In a model helicopter's rotor head the blade spindle floats in soft rings. One of these parts on each side keeps the spindle central along its length.

Measured outward from the mast axis along the spindle:

- Spindle: 3 mm, ground 0.01 under.
- At 9.5 mm: the end of the hub's barrel, bore 6.5 mm, with a rubber ring of 3 mm bore and 2 mm cord flush in it.
- At 16 mm: the face of a ball bearing, 3 x 6 mm. Its outer ring swings with the blade grip and must not be touched.
- From 12.8 to 15.2 mm a moving link passes round the spindle; stay within 5 mm diameter there.
- Load along the spindle: the difference between the two blades' pulls, about 3 N at 1 % of 300 N.
- 10,000 a year, used outdoors.

Two faces with different jobs shape this part. Toward the hub it must press on soft rubber, so it has a flange 6 mm across and 0.8 mm thick. That spreads the load over the ring and can still follow it into the 6.5 mm bore without touching metal.

Toward the grip it may meet only the bearing's inner ring. The body is therefore 4.2 mm across, which also leaves the passing link its room.

The length is the gap itself, 16 - 9.5 = 6.5 mm. A 3.1 mm bore slides over the spindle without binding when it tilts in the rubber.

At 3 N strength doesn't matter. Aluminium bar keeps the head light and turns fast: flange, body and bore come from one chucking before parting off. Anodising protects it on damp grass.

The part in CadQuery (millimetres):

```python
"""Damper sleeve, along z outward from the flange's face, which lies 9.5 mm from the mast axis."""

import cadquery as cq

SHAFT_SPACER = (4.2, 3.1)
HUB_BARREL_END = 9.5
GRIP_START = 16

length, (outside, bore) = GRIP_START - HUB_BARREL_END, SHAFT_SPACER

result = (
    cq.Workplane("XY")
    .circle(3)
    .extrude(0.8)
    .union(cq.Workplane("XY").circle(outside / 2).extrude(length))
    .cut(cq.Workplane("XY").circle(bore / 2).extrude(length))
)
```
